At the foot of a field robot's leg, a housing holds the wheel's gearmotor and bearings. Sizes run along the axle from the leg's middle, outward positive. The leg, a 60 mm square aluminium tube, stands on top, and the motor's 8 mm lead comes down inside it at −14. Motor and bearing carrier slide in from outside as one unit. The motor's widest part is a 71 mm flange from 20 to 30, and its tail reaches −108. The carrier has a 73.92 mm pilot from 67 to 78, a 73.5 mm body from there in to 30, and a 104 mm flange that seats at 78, with six M6 screws on a 92 mm circle and a 4 mm dowel on the same circle at the top. A plastic cap covers the tail, slipped over the housing from −62 to −38 and held by an M4 screw from below. The wheel puts 610 N at 118, and 300 N sideways at the ground, 235 mm below. Water may get in. Make 50 a year.

The carrier's pilot and flange ask for a true bore and face, and the leg asks for something it can be welded to. Both point to a housing turned from hollow bar of 6061-T6.

The outside is 80 mm. The bore is 74 mm from the outer end to 19 mm, which passes the 71 mm motor flange, and 72 mm beyond. At the leg's outer edge the wheel brings 610 × 0.088 + 300 × 0.235 = 124 N m. The 3 mm wall there sees about 9 MPa.

A flange, 104 mm across and 12 mm thick, gives the M6 screws their threads and the dowel its reamed hole. The pilot should bear only inside this flange, 37 mm from the leg, where welding distorts the bore least. Face and seat are cut in one chucking.

A 24 mm hole under the leg takes the lead, a 5 mm hole at the bottom drains the housing, and a tapped M4 hole holds the cap.

The part in FreeCAD (millimetres):

```python
"""Motor tube. z runs outward along the axle from the leg's middle, x up toward the leg."""

import math
import FreeCAD as App
import Part
from FreeCAD import Vector

X = Vector(1, 0, 0)
Z = Vector(0, 0, 1)
LEG_CABLE = 14  # the motor's lead comes down this far inboard of the leg's middle
MOTOR_TUBE_D, MOTOR_TUBE_WALL, MOTOR_TUBE = 80, 4, (-62, 78)
CAP_AT = -115
CAP_L = 77
CAP_SCREW = CAP_L - 12  # one screw from below
CARRIER, CARRIER_SEAT = (30, 88), 74
FLANGE_D, FLANGE_T, FLANGE_PCD = 104, 12, 92  # between tube and carrier, in the wheel's dish
WHEEL_MOTOR_FLANGE = (71, 10)


def polar(radius, angle):
    return radius * math.cos(math.radians(angle)), radius * math.sin(math.radians(angle))


def turned(points):
    """Revolves a half section of (radius, z) about the z axis."""
    outline = Part.makePolygon([Vector(r, 0, z) for r, z in [*points, points[0]]])
    return Part.Face(outline).revolve(Vector(0, 0, 0), Z, 360)


def drill(body, bores):
    """Cuts bores of (at, along, d, depth)."""
    holes = [Part.makeCylinder(d / 2, depth + 0.5, at - along * 0.5, along) for at, along, d, depth in bores]
    return body.cut(holes)


CARRIER_SCREWS, CARRIER_DOWEL = [polar(FLANGE_PCD / 2, a) for a in range(30, 360, 60)], polar(FLANGE_PCD / 2, 0)
FLANGE_BACK, MOTOR_TUBE_BORE = MOTOR_TUBE[1] - FLANGE_T, MOTOR_TUBE_D - 2 * MOTOR_TUBE_WALL
MOTOR_TUBE_BORES = [
    *[(Vector(*p, MOTOR_TUBE[1]), Z * -1, 6, FLANGE_T) for p in CARRIER_SCREWS],  # tapped
    (Vector(*CARRIER_DOWEL, MOTOR_TUBE[1]), Z * -1, 4, FLANGE_T),  # reamed
    (Vector(MOTOR_TUBE_D / 2, 0, -LEG_CABLE), X * -1, 24, MOTOR_TUBE_WALL + 3),
    (Vector(-MOTOR_TUBE_D / 2, 0, 0), X, 5, MOTOR_TUBE_WALL + 1),  # drain
    (Vector(-MOTOR_TUBE_D / 2, 0, CAP_AT + CAP_SCREW), X, 4, MOTOR_TUBE_WALL + 1),  # tapped
]
MOTOR_TUBE_OUTSIDE = [(MOTOR_TUBE_D / 2 - 1, MOTOR_TUBE[0]), (MOTOR_TUBE_D / 2, MOTOR_TUBE[0] + 1), (MOTOR_TUBE_D / 2, FLANGE_BACK - 2), (MOTOR_TUBE_D / 2 + 2, FLANGE_BACK),
                      (FLANGE_D / 2 - 1, FLANGE_BACK), (FLANGE_D / 2, FLANGE_BACK + 1), (FLANGE_D / 2, MOTOR_TUBE[1])]
MOTOR_TUBE_INSIDE = [(CARRIER_SEAT / 2 + 0.5, MOTOR_TUBE[1]), (CARRIER_SEAT / 2, MOTOR_TUBE[1] - 0.5), (CARRIER_SEAT / 2, CARRIER[0] - WHEEL_MOTOR_FLANGE[1] - 1),
                     (MOTOR_TUBE_BORE / 2, CARRIER[0] - WHEEL_MOTOR_FLANGE[1] - 2), (MOTOR_TUBE_BORE / 2, MOTOR_TUBE[0] + 0.5), (MOTOR_TUBE_BORE / 2 + 0.5, MOTOR_TUBE[0])]

housing = turned([*MOTOR_TUBE_OUTSIDE, *MOTOR_TUBE_INSIDE])
housing = drill(housing, MOTOR_TUBE_BORES)

result = housing
Part.show(result)
```
